Each wing of a drone ends in a cove where the aileron turns. Design the strip that closes the wing there and holds the four hinges, 200 a year.

Datum: the hinge line, at the aileron's middle. The strip's rear face stands 11 mm ahead of the hinge line. The foam core ahead of it ends 15.5 mm from the hinge line. The insides of the upper and lower skins are 15.9 mm apart at the strip's rear face, and spread by 0.28 mm for each millimetre forward. The hinges have tenons 6 mm wide and 5 mm high, at 161.2 and 324.7 mm to each side of the middle.

The control rod acts at the middle. With a stalled servo it pushes or pulls with 109 N fore and aft, mostly on the two inner hinges. Damp air reaches the strip through the cove.

Only 4.5 mm is free between the cove and the foam, so I use 4 mm plywood, laser-cut and varnished. It takes glue well on its edges and on the tenons, which is all that holds this joint together.

The height is 15.6 mm, a close fit between the skins at the rear face. At the front face they are 17.0 mm apart, so over the strip's square edges the gap grows from 0.1 to 0.7 mm on each side. Thickened epoxy fills it. Glued to both along its whole length, the strip does not have to span 650 mm as a beam. An inner hinge's load, half of the 109 N or somewhat more, only crosses a few millimetres of plywood to reach the skins.

Four slots of 6.2 x 5.2 mm take the tenons with 0.1 mm of play all round. They leave 5.2 mm of wood above and below. The strip is 665 mm long, so the outer slots stay closed, with nearly 5 mm beyond them. It is the same both ways round, and one cut file serves both wings.

The model, in build123d:

```python
"""Rear spar, drawn flat: x runs along the strip from the aileron's middle, y up and z forward.

z = 0 is the rear face, 11 mm ahead of the hinge line.
"""

from build123d import *

BOND = 0.2  # glue line round formed skins and printed seats
THIN_PLY = 4
WING_SLOPES = (0.18, 0.10)  # upper and lower face toward the trailing edge; 15% thick
EDGE = 0.6
WING_WALL = 1.0
HINGE_CHORD = 48
COVE = 11
WEDGE = sum(WING_SLOPES) / 2
AILERON_SPAN = 657
BRACKET = 6
HORN_THICK = 3
HINGE_GAP = 0.8


def cut(*solids):
    for solid in solids:
        add(solid, mode=Mode.SUBTRACT)


def outline(*corners):
    """A face through corners (x, y) or (x, y, radius), listed anticlockwise."""
    with BuildSketch() as sketch:
        Polygon(*[c[:2] for c in corners], align=None)
        for x, y, radius in (c for c in corners if len(c) == 3):
            fillet(sketch.vertices().sort_by_distance((x, y, 0))[0], radius)
    return sketch.face()


def slot(x0, x1, y0, y1):
    """The slot for a tab of these sizes."""
    play = BOND / 2
    return outline((x0 - play, y0 - play), (x1 + play, y0 - play), (x1 + play, y1 + play), (x0 - play, y1 + play))


def flat_piece(blank, thick, *cutouts):
    with BuildPart() as piece:
        with BuildSketch():
            add(blank)
            cut(*cutouts)
        extrude(amount=thick, dir=(0, 0, 1))
    return piece.part


def bracket_x(span):
    return span / 2 - HINGE_GAP - BRACKET / 2


def half_long(span):
    return span / 2 - HORN_THICK / 2 - BRACKET - 2 * HINGE_GAP


def half_x(span):
    return (HORN_THICK + half_long(span)) / 2


high = 2 * (WEDGE * (HINGE_CHORD + COVE) + EDGE - WING_WALL - BOND / 4)
tenons = [slot(side * x - BRACKET / 2, side * x + BRACKET / 2, -2.5, 2.5) for x in (bracket_x(AILERON_SPAN), half_x(AILERON_SPAN)) for side in (1, -1)]

result = flat_piece(outline(*[(x * (AILERON_SPAN / 2 + 4), y * high / 2) for x, y in ((-1, -1), (1, -1), (1, 1), (-1, 1))]), THIN_PLY, *tenons)
```
